This tube draws 200 µL of blood through the rubber stopper of a closed sample tube, and must let air in as blood leaves. Its lower end takes a solid welded point 2 mm across; measured upward from that joint, a driven arm with a 2.05 mm hole spans 111.5 to 128.5 mm, a fitting for 2 mm tube ends at 136.5 mm, and a sample hose joins above it. At full depth the cap and stopper lie between 60 and 77 mm, the thrust is up to 50 N, a wash cup with a 2.2 mm hole surrounds the needle, and 600 are needed a year.

Blood contact and bending call for 316 stainless, sawn from 2 mm tube to 142.5 mm. That leaves 6 mm above the fitting for the hose.

The 0.6 mm bore holds 0.283 × 142.5 = 40 µL. A 1 mm bore would hold 112 µL, over half the draw. With the end closed by the point, blood enters a 0.6 mm side eye 1 mm above the joint, so the needle does not cut a rubber core.

A groove 1 mm wide and 0.35 mm deep runs from 54.5 to 90.5 mm. It bridges the whole stopper at full depth and vents the tube. It leaves 0.35 mm of wall over the bore.

The free length to the tip is about 114 mm. Fixed at the arm and pinned at the tip, with the grooved section's 0.55 mm⁴ throughout, it buckles at 2.05π² × 193,000 × 0.55/114.5² = 164 N, three times the thrust.

The model, in CadQuery:

```python
"""Needle. Blood comes in by the eye behind the point, so no core is cut; the groove vents the tube through its stopper."""

import cadquery as cq

UP = (0, 0, 1)
REAR = (0, 1, 0)
RIGHT = (1, 0, 0)
T, SKIN = 2, 1.5  # frame and cover sheet; bends have an inside radius of one thickness
FLOOR = 20
POST_H = 36  # standoffs under chassis and deck
CHASSIS_Z = FLOOR + POST_H + T
DECK_Z = CHASSIS_Z + POST_H + SKIN
RACK_FLOOR = 4.5
TUBE_Z = DECK_Z + RACK_FLOOR
PIERCE = 100
PIERCER_SEAT_Z = 365
FITTING_H = 8
NEEDLE_TIP_Z = TUBE_Z + 3.5 + PIERCE
POINT_L, EYE, VENT = 3, 1, (55, 90)  # the needle's solid point; its side eye and vent groove, from the end of its tube
VENT_GROOVE = (1, 0.35)
SAMPLE_BORE = 0.6

PIERCER_ARM_Z = (PIERCER_SEAT_Z - 47, PIERCER_SEAT_Z - 30)
NEEDLE_L = PIERCER_ARM_Z[1] + FITTING_H + 6 - NEEDLE_TIP_Z - POINT_L


def fine_tube(length, bore=SAMPLE_BORE):
    return cq.Workplane("XY").circle(1).circle(bore / 2).extrude(length)


eye = (
    cq.Workplane(cq.Plane(origin=(0, -1, EYE), xDir=RIGHT, normal=REAR))
    .circle(SAMPLE_BORE / 2)
    .extrude(1)
)

width, depth = VENT_GROOVE
vent = (
    cq.Workplane(cq.Plane(origin=(1, 0, 0), xDir=UP, normal=RIGHT))
    .center((VENT[0] + VENT[1]) / 2, 0)
    .slot2D(VENT[1] - VENT[0] + width, width)
    .extrude(-depth)
)

result = fine_tube(NEEDLE_L).cut(eye).cut(vent)
```
